Outer tube of an electric cylinder. Datum: centre of the lower end face, z up, mm.

- Lower end: a housing with a 58 f7 register enters, held by M6 screws at (±25, ±25).
- Upper end at z 566.6: a cap with the same register and screw pattern, 76 square. The barrel should not stand out past it.
- A piston with a wear ring slides between z 109 and z 550 at 500 mm/s.
- The piston has three keys, 8 wide and reaching radius 31.5, on the -y, +x and -x sides. They bring 7.2 N m.
- Two limit switches for 5 mm T-slots sit on the +y side at x ±15, z 159 and z 486, and are set at assembly.
- An M8 breather plug on +y at z 184 doubles as the greasing hole.
- A leg that hits its upper stop pulls with about 5 kN.
- 360 a year.

Keyways and switch slots run the full length, so they belong in the profile. The barrel is extruded in 6063-T6 and drawn, and 360 pieces use 204 m a year. Only the ends, threads, plug hole and bore are machined. The bore is honed to 58 H8 for the wear ring, and the surface is anodised.

Outside it is 70 mm square. The three keyways are 8.3 mm wide and reach radius 32, which leaves 3 mm of wall behind them. The fourth side has no keyway, because the T-slots lie there. Their floors stay 3.2 mm from the bore, and the switches can be clamped at any height.

The corners hold M6 threads, 22 mm deep at both ends. The 5 kN pull is 1,250 N a screw. Shallow flutes run along two other sides.

CAD program (FreeCAD, mm):

```python
"""Barrel."""

import math
import FreeCAD as App
import Part
from FreeCAD import Vector


def sin(angle):
    return math.sin(math.radians(angle))


def cos(angle):
    return math.cos(math.radians(angle))


def grid(x, y, x0=0, y0=0):
    """Four places at plus and minus x and y about (x0, y0)."""
    return [(x0 + x, y0 + y), (x0 - x, y0 + y), (x0 - x, y0 - y), (x0 + x, y0 - y)]


def both_sides(half):
    """An outline that is symmetric about x = 0, from its right half."""
    return [*half, *[(-x, y) for x, y in reversed(half) if x]]


PITCH = {3: 0.5, 4: 0.7, 5: 0.8, 6: 1, 8: 1.25, 10: 1.5, 12: 1.75}  # ISO metric coarse
LEAD_IN = 0.5
STROKE = (-200, 180)  # from the length as drawn, buffer to buffer
PARKED = -155
MOTOR_AT, MOTOR_PLATE_T = 280, 18
BARREL, BARREL_CORNER, BARREL_BORE, BARREL_TOP = 70, 8, 58, 865
BARREL_HOLES, BARREL_THREAD = grid(25, 25), 22
SLOT_X, SLOT, SLOT_WIDE, SLOT_LIP = 15, 5, 6.5, 1.5  # T-slots for the limit switches: mouth and depth, width under the lips
FLUTE_W, FLUTE_DEEP = 6, 1  # two run along each of two more sides
GROOVE_W, GROOVE_R, GUIDE_TURNS = 8.3, 32, (-90, 0, 90)  # the piston's three keys run here, in grease
HOUSING_FLANGE_T = 3.4
HOUSING_SUNK = 3
HOUSING_AT = MOTOR_AT + MOTOR_PLATE_T - HOUSING_SUNK
BARREL_AT = HOUSING_AT + HOUSING_FLANGE_T
BARREL_LENGTH = BARREL_TOP - BARREL_AT
SCREW_AT = 375
RETAINER_T = 5
BUFFER_T = 12
STOP_PLATE_T = 5
NUT_FLANGE_T = 10
PISTON_AT = SCREW_AT + RETAINER_T + BUFFER_T + STOP_PLATE_T + NUT_FLANGE_T - STROKE[0]
GUIDE_Z = 40
GREASE_OFF = 10
GREASE_Z = GUIDE_Z - GREASE_OFF
BREATHER = 8


def holes(points, d, z0, z1):
    return [Part.makeCylinder(d / 2, abs(z1 - z0), Vector(x, y, min(z0, z1))) for x, y in points]


def blind_threads(points, thread, z, depth):
    """Tapped from the face at z, downward if depth is negative; the core hole goes three pitches further."""
    return [
        *holes(points, thread, z, z + depth),
        *holes(points, thread - PITCH[thread], z, z + depth + math.copysign(3 * PITCH[thread], depth)),
    ]


def turned(profile):
    """A body of revolution about z from (diameter, z) points."""
    points = [Vector(d / 2, 0, z) for d, z in profile]
    section = Part.Face(Part.makePolygon([*points, points[0]]))
    return section.revolve(Vector(0, 0, 0), Vector(0, 0, 1), 360)


def solid(outside):
    return [(0, outside[0][1]), *outside, (0, outside[-1][1])]


def rounded_flat(corners, thickness):
    """An outline of (x, y, radius) corners."""
    points = [Vector(x, y, 0) for x, y, radius in corners]
    arcs = []
    for i, (x, y, radius) in enumerate(corners):
        corner = points[i]
        back = (points[i - 1] - corner).normalize()
        ahead = (points[(i + 1) % len(points)] - corner).normalize()
        half_angle = back.getAngle(ahead) / 2
        reach = radius / math.tan(half_angle)
        middle = (back + ahead).normalize() * (radius / math.sin(half_angle) - radius)
        arcs.append((corner + back * reach, corner + middle, corner + ahead * reach))
    edges = []
    for i, arc in enumerate(arcs):
        edges.append(Part.LineSegment(arcs[i - 1][2], arc[0]).toShape())
        edges.append(Part.Arc(*arc).toShape())
    return Part.Face(Part.Wire(edges)).extrude(Vector(0, 0, thickness))


def barrel_outline():
    # The two T-slots lie in the +y side
    half = BARREL / 2
    flank = [(SLOT / 2, half), (SLOT / 2, half - SLOT_LIP), (SLOT_WIDE / 2, half - SLOT_LIP), (SLOT_WIDE / 2, half - SLOT)]
    flute = [(FLUTE_W / 2, half), (FLUTE_W / 2 - FLUTE_DEEP, half - FLUTE_DEEP)]
    outline = []
    for turn, groove, radius in ((0, flank, 0.3), (90, flute, 1), (180, flute, 1), (270, [], 0)):
        side = [(half, half, BARREL_CORNER), *[(at + x, y, radius) for at in (SLOT_X, -SLOT_X) for x, y in both_sides(groove)]]
        outline += [(x * cos(turn) - y * sin(turn), x * sin(turn) + y * cos(turn), r) for x, y, r in side]
    return outline


BREATHER_Z = PISTON_AT + PARKED + GREASE_Z - BARREL_AT
BARREL_INSIDE = [(BARREL_BORE + 2 * LEAD_IN, 0), (BARREL_BORE, LEAD_IN), (BARREL_BORE, BARREL_LENGTH - LEAD_IN), (BARREL_BORE + 2 * LEAD_IN, BARREL_LENGTH)]  # honed H8

barrel = rounded_flat(barrel_outline(), BARREL_LENGTH)
barrel = barrel.cut(turned(solid(BARREL_INSIDE)))
groove = rounded_flat([(x, y, 0.5) for x, y in grid(GROOVE_W / 2, GROOVE_R / 2, 0, -GROOVE_R / 2)], BARREL_LENGTH)
for turn in GUIDE_TURNS:
    barrel = barrel.cut(groove.rotated(Vector(0, 0, 0), Vector(0, 0, 1), turn))
barrel = barrel.cut(blind_threads(BARREL_HOLES, 6, 0, BARREL_THREAD))
barrel = barrel.cut(blind_threads(BARREL_HOLES, 6, BARREL_LENGTH, -BARREL_THREAD))
barrel = barrel.cut(Part.makeCylinder(BREATHER / 2, BARREL, Vector(0, 0, BREATHER_Z), Vector(0, 1, 0)))

result = barrel.removeSplitter()
Part.show(result)
```
